At the front of a feeder table, this rail stands between two neighbouring slots and gives the feeder its final side position. Slots are 21 mm apart. The feeder slides forward on a T foot, neck 9.1 mm and flange 12.6 x 3 mm, whose underside is carried 2.5 mm above the table's face by a seat plate. That plate ends 84 mm behind the table's front edge, where a stop closes the slot. The table is 20 mm aluminium and may be machined. Pitch must hold within 0.05 mm. Each feeder weighs 5 kg and is exchanged by hand every shift, so the rail must resist wear and be replaceable from above. The yearly need is 3,150.

Pitch depends on where the rail sits, so I let it into the table. Its 8 mm web drops 3 mm into an 8.03 mm groove, and all the grooves can be cut in one set-up.

Above the web the rail widens to 11.8 mm, which leaves 9.2 mm for the neck. The lips start 5.6 mm above the table, 0.1 mm over the flange, so the foot can neither lift nor rattle much. The rail is 83 mm long and fits between the seat plate and the table's edge.

The rear end is cut at 45 degrees from 9 mm height downward, so a foot that rides high is pressed under the lips. Its upright corners have 2 mm chamfers for a foot that comes in sideways.

Two M4 screws in sunk pockets, 36 mm apart, hold it from above. The steel is 42CrMo4, milled and nitrided for wear, then ground on the flanks and web.

The model, in FreeCAD:

```python
"""Guide rail."""

import FreeCAD as App
import Part
from FreeCAD import Vector

Z = Vector(0, 0, 1)
SIDES = (-1, 1)
CLEAR = {3: 3.4, 4: 4.5, 5: 5.5, 6: 6.6, 8: 9}
RECESS = 3
SEAT_T = 5.5
GUIDE_H, POCKET_D, POCKET = 12, 7.5, 4.4  # height above the table, and the pockets of the screw heads
RAIL_W, RAIL_L, RAIL_NOSE, RAIL_LEAD, RAIL_HOLES = 11.8, 83, 3, 2, (-11, -47)
WEB_W, LIP_Z = 8, SEAT_T - RECESS + 3.1  # the lips hold down the feeder's T foot: neck 9.1, flange 12.6 x 3


def prism(points, way):
    """A closed outline, extruded along way."""
    return Part.Face(Part.makePolygon(points + points[:1])).extrude(way)


def drill(shape, places, way, d, depth):
    return shape.cut([Part.makeCylinder(d / 2, depth, p, way) for p in places])


def undercut(shape):
    """Leaves a guide's web, with a lip on each side."""
    return shape.cut([
        Part.makeBox(RAIL_W, 2 * RAIL_L, GUIDE_H,
                     Vector(s * (WEB_W + RAIL_W) / 2 - RAIL_W / 2, -RAIL_L, LIP_Z - GUIDE_H))
        for s in SIDES
    ])


x = RAIL_W / 2
outline = [
    (-x, 0),
    (-x, -RAIL_L + RAIL_LEAD),
    (-x + RAIL_LEAD, -RAIL_L),
    (x - RAIL_LEAD, -RAIL_L),
    (x, -RAIL_L + RAIL_LEAD),
    (x, 0),
]
rail = prism([Vector(u, v, -RECESS) for u, v in outline], Z * (RECESS + GUIDE_H))
rail = undercut(rail)

# it leads the foot under the lips
nose_z = GUIDE_H - RAIL_NOSE
low = -RECESS - 1
lead = [
    (-RAIL_L - 1, nose_z + 1),
    (-RAIL_L - 1, low),
    (-RAIL_L + nose_z - low, low),
]
rail = rail.cut(prism([Vector(-RAIL_W, v, w) for v, w in lead], Vector(2 * RAIL_W, 0, 0)))

holes = [Vector(0, y, GUIDE_H) for y in RAIL_HOLES]
rail = drill(rail, holes, -Z, CLEAR[4], RECESS + GUIDE_H)
rail = drill(rail, holes, -Z, POCKET_D, POCKET)

result = rail.removeSplitter()
Part.show(result)
```
